The angle of a swivel is read from magnets that turn with this gear. Heights are from the top of its bearing; x points away from the driving ring.

The ring has 82 teeth of module 1, 20°, each thinned by 0.08 mm, at 82 mm centres, and covers heights −1 to 8. A 5.99 mm shaft stands up to 11. The bearing's inner ring is 8.2 mm across. The fixed housing leaves 86 mm of diameter up to 6, then 38 mm up to a closed wall at 28.2. An angle chip sits behind that wall on the axis, with a magnetic switch at radius 14 and 270°.

Carry a 6 × 2.5 disc magnet for the chip, and 4 × 3 magnets for the switch: one version at 90°, another at 215° and 325°. A 4 mm rod at radius 36 and 103.2° must lock the gear at mid travel. Damp air, 1.4 rpm, 120 a year.

Steel would draw the field away from the chip, so the gear is 6061, which is non-magnetic, and it is anodised against the damp. It is turned, then hobbed with 82 teeth to match the ring.

The toothed disc is only 4 mm thick, because it carries almost no load and the ring is much wider. An 8 mm collar, 1 mm high, rests on the bearing's inner ring and lifts the disc clear of what stands still. A 36 mm hub then rises to 27.8, which brings the magnets within 0.4 mm of the wall and leaves 1 mm all round.

All the magnet pockets are milled in this hub, and the timing hole in the disc of the same piece, so their angles can't shift against each other. Both versions' pockets are in every gear, so one part serves both axes. The shaft presses into a blind hole with 0.03 mm of grip, and the hub stays closed beneath the centre magnet.

The model, in build123d:

```python
"""Sensor gear, drawn at its height in the swivel: the top of its bearing is at z = 194.

The magnets are potted in the gear's own hub, so they keep their place to its timing hole.
"""

from math import acos, atan2, cos, degrees, hypot, pi, radians, sin, tan
from build123d import *

TIGHT, SLIP, SEAT = 0.03, 0.05, 0.01  # press fit, on the diameter; room round the magnets, on the radius; bearing seat, on the diameter
DOWEL = (4, 10)
DOWEL_DEPTH = 6
SENSOR_BEARING = (6, 13, 5, 8.2)  # S686
WORM_X = 65
CASE_Y = 79
PRESSURE_ANGLE = 20
MOTOR_STAGE = (1.25, 40, 32)
CASE_W = 34
MOTOR_X, MOTOR_Y = WORM_X - MOTOR_STAGE[2], CASE_Y + CASE_W / 2
SENSOR_MODULE, SENSOR_TEETH, SENSOR_BACKLASH, SENSOR_OFFSET = 1, 82, 0.08, 44
BASE_TOP = 194
GEAR_Z = 195
GEAR_W = 4
HUB_D, HUB_TOP, SENSOR_COLLAR_D, SENSOR_SHAFT_Z = 36, 221.8, 8, (182, 205)
TIMING_R, TIMING_D = 36, 4  # a rod through the fixed housing and the gear holds the magnets at the middle of travel during assembly
ANGLE_MAGNET, LIMIT_MAGNET = (6, 2.5), (4, 3)
HALL_R, HALL_ANGLE = 14, 270  # the end-zone switch
LIMITS = ((180,), (-55, 55))  # its magnets, from the middle of each axis' travel; it trips 15 to 25 degrees before them
CAP_TOP = 249
SENSOR_R, MOTOR_R = SENSOR_MODULE * SENSOR_TEETH, hypot(MOTOR_X, MOTOR_Y)
CAN_CLOCK = degrees(atan2(MOTOR_Y, MOTOR_X) - acos((MOTOR_R ** 2 + SENSOR_OFFSET ** 2 - SENSOR_R ** 2) / (2 * MOTOR_R * SENSOR_OFFSET)))
SENSOR_X = MOTOR_X - SENSOR_OFFSET * cos(radians(CAN_CLOCK))
SENSOR_Y = MOTOR_Y - SENSOR_OFFSET * sin(radians(CAN_CLOCK))
SENSOR_ANGLE = degrees(atan2(SENSOR_Y, SENSOR_X))
HANGING = (Align.CENTER, Align.CENTER, Align.MAX)


def steps(start, *lengths):
    """Half section of a round body from z = start: (d, to z) for a cylinder, (d, d, to z) for a cone."""
    corners, z = [(0, start)], start
    for *diameters, end in lengths:
        corners += [(diameters[0] / 2, z), (diameters[-1] / 2, end)]
        z = end
    with BuildSketch(Plane.XZ) as section:
        Polygon(*dict.fromkeys([*corners, (0, z)]), align=None)
    return section.sketch


def rims(piece, *wanted):
    """The round edges (d, z) of a piece."""
    circles = piece.edges().filter_by(GeomType.CIRCLE)
    return [e for e in circles for d, z in wanted if abs(2 * e.radius - d) < 0.2 and (e.arc_center - (0, 0, z)).length < 0.01]


def polar(r, angle):
    return r * cos(radians(angle)), r * sin(radians(angle))


def level(z):
    return Pos(0, 0, z)


def down(z, centres):
    """Places for holes or screws that go down from the level z."""
    return [Pos(x, y, z) for x, y in centres]


def up(z, centres):
    """Places for holes or screws that go up from the level z."""
    return [Pos(x, y, z) * Rot(180, 0, 0) for x, y in centres]


def pin_seat(d=DOWEL[0] - TIGHT, depth=DOWEL_DEPTH):
    """A blind reamed hole at the current locations."""
    Cylinder(d / 2, depth + 1, align=HANGING, mode=Mode.SUBTRACT)
    Cylinder(d / 2 - 0.1, depth + 1.5, align=HANGING, mode=Mode.SUBTRACT)


def flare(r, pitch_r, pressure):
    """The angle by which an involute flank opens between the pitch circle and the radius r."""
    involute = lambda a: tan(a) - a
    return involute(acos(min(pitch_r * cos(pressure) / r, 1))) - involute(pressure)


def sensor_teeth():
    """Involute teeth, a little longer than the blank leaves them; a gap faces +x."""
    pitch_r = SENSOR_R / 2
    half_gap = lambda r: degrees(pi / SENSOR_TEETH / 2 + SENSOR_BACKLASH / pitch_r / 2 + flare(r, pitch_r, radians(PRESSURE_ANGLE)))
    radii = [pitch_r + SENSOR_MODULE * k for k in (-1.25, -0.6, 0, 0.6, 1.15)]
    flanks = [Edge.make_spline([Vector(polar(r, 360 * k / SENSOR_TEETH + side * half_gap(r))) for r in radii[::side]]) for k in range(SENSOR_TEETH) for side in (-1, 1)]
    lands = [Edge.make_line(a @ 1, b @ 0) for a, b in zip(flanks, flanks[1:] + flanks[:1])]
    return Face(Wire([edge for pair in zip(flanks, lands) for edge in pair]))


GEAR_TIMING_HOLE = polar(TIMING_R, 180 + CAN_CLOCK - SENSOR_ANGLE)
LIMIT_HOLES = [[polar(HALL_R, HALL_ANGLE + angle) for angle in angles] for angles in LIMITS]
SENSOR_TIP = SENSOR_MODULE * (SENSOR_TEETH + 2)


def sensor_gear_blank():
    with BuildPart() as blank:
        revolve(steps(BASE_TOP, (SENSOR_COLLAR_D, GEAR_Z), (SENSOR_TIP, GEAR_Z + GEAR_W), (HUB_D, HUB_TOP)))
        chamfer(rims(blank, (HUB_D, HUB_TOP)), 0.3)
        with Locations(up(BASE_TOP, [(0, 0)])):
            pin_seat(SENSOR_BEARING[0] - SEAT - TIGHT, SENSOR_SHAFT_Z[1] - BASE_TOP)
    return blank.part


with BuildPart() as gear:
    add(sensor_gear_blank())
    extrude(sensor_teeth(), CAP_TOP, dir=(0, 0, 1), mode=Mode.INTERSECT)
    with Locations(down(HUB_TOP, LIMIT_HOLES[0] + LIMIT_HOLES[1])):
        Hole(LIMIT_MAGNET[0] / 2 + SLIP, LIMIT_MAGNET[1])
    with Locations(level(HUB_TOP)):
        Hole(ANGLE_MAGNET[0] / 2 + SLIP, ANGLE_MAGNET[1])
    with Locations(GEAR_TIMING_HOLE):
        Hole(TIMING_D / 2, HUB_TOP)

result = gear.part
```
